The visible body of a desk calendar: it houses four printed drums on one axis and shows one legend of each. Datum: mid-length, x along the axis; both halves are alike.

- Rests in a cradle of 15 mm radius.
- Figure cards, 26 mm across, span x = 1.05 to 10.95. Word cards, 27 mm across, span x = 19.05 to 47.25.
- Legends are 5 mm high, 30 to 51° apart; words are up to 26 mm long. They are read from about 35° above the horizontal.
- A bearing disc, 27.95 mm across and 6 mm thick, enters from each end and must stop with its inner face at x = 12. An M3 stud holds it from straight below at x = 15.
- A cap's spigot, 27.9 mm across, turns in each end. The cap's shoulder is at x = 50.5 and mustn't touch.
- A hand may press on the ends with 100 N.
- 3,000 a year.

Drawn brass tube, 30 mm outside with a 1.5 mm wall, fits the cradle as bought and polishes well. It is cut to 100 mm, which leaves 0.5 mm to each cap's shoulder.

Each end is bored to 28 mm up to x = 12. That one cut gives the spigot its bearing, centres the disc and leaves a 0.5 mm shoulder to stop it. The wall there is 1 mm, and its strength at the open mouth under a leaning hand is to be tested.

The windows are 7.2 mm high: a 5 mm legend shows whole, and its neighbours stay hidden. Word windows are 28 mm long, because their round ends leave 26 mm at the height of the letters. Figure windows are 9.4 mm. The 8.4 mm between them covers the disc. A bevel, 0.8 mm wide at the windows' ends, softens the edges.

Two 3.4 mm stud holes lie 126° round from the windows, so the windows face 36° up when the holes point down.

CAD program (CadQuery, mm):

```python
"""Tube. Along x, with its windows up."""

import cadquery as cq

TUBE_D, TUBE_L, TUBE_CHAMFER = 30, 100, 0.2
TUBE_WALL = 1.5
TUBE_BORE = TUBE_D - 2 * TUBE_WALL
SEAT_D = 28  # bored from each end for cap and disc, down to a shoulder that stops the disc
WINDOW_H, WINDOW_BEVEL, WINDOW_RISE = 7.2, 0.8, 36  # the rise is in degrees above the horizontal
DIGIT_WINDOW_X, DIGIT_WINDOW_L = 5.9, 9.4
WORD_WINDOW_X, WORD_WINDOW_L = 33, 28
TUBE_HOLE_D = 3.4
DISC_T = 6
DISC_X = 15
SHOULDER_X = DISC_X - DISC_T / 2
SCREW_PLACES = [(-DISC_X, 0), (DISC_X, 0)]
WINDOWS = [(-WORD_WINDOW_X, WORD_WINDOW_L), (-DIGIT_WINDOW_X, DIGIT_WINDOW_L),
           (DIGIT_WINDOW_X, DIGIT_WINDOW_L), (WORD_WINDOW_X, WORD_WINDOW_L)]

tube = (
    cq.Workplane("YZ")
    .circle(TUBE_D / 2)
    .circle(TUBE_BORE / 2)
    .extrude(TUBE_L / 2, both=True)
    .faces(">X").workplane().hole(SEAT_D, TUBE_L / 2 - SHOULDER_X)
    .faces("<X").workplane().hole(SEAT_D, TUBE_L / 2 - SHOULDER_X)
    .faces("<X or >X").edges().chamfer(TUBE_CHAMFER)
)

for x, length in WINDOWS:
    window = cq.Workplane("XY", origin=(x, 0, TUBE_D / 2 - WINDOW_BEVEL)).slot2D(length, WINDOW_H)
    tube = tube.cut(window.extrude(-TUBE_D / 4, combine=False))
    bevel = cq.Workplane("XY", origin=(x, 0, TUBE_D / 2 - WINDOW_BEVEL)).slot2D(length, WINDOW_H)
    tube = tube.cut(bevel.extrude(2 * WINDOW_BEVEL, taper=-45))

screw_holes = (
    cq.Workplane("XY", origin=(0, 0, TUBE_D / 2))
    .pushPoints(SCREW_PLACES)
    .circle(TUBE_HOLE_D / 2)
    .extrude(-2 * TUBE_WALL)
    .rotate((0, 0, 0), (1, 0, 0), 90 + WINDOW_RISE)
)
tube = tube.cut(screw_holes)

result = tube
```
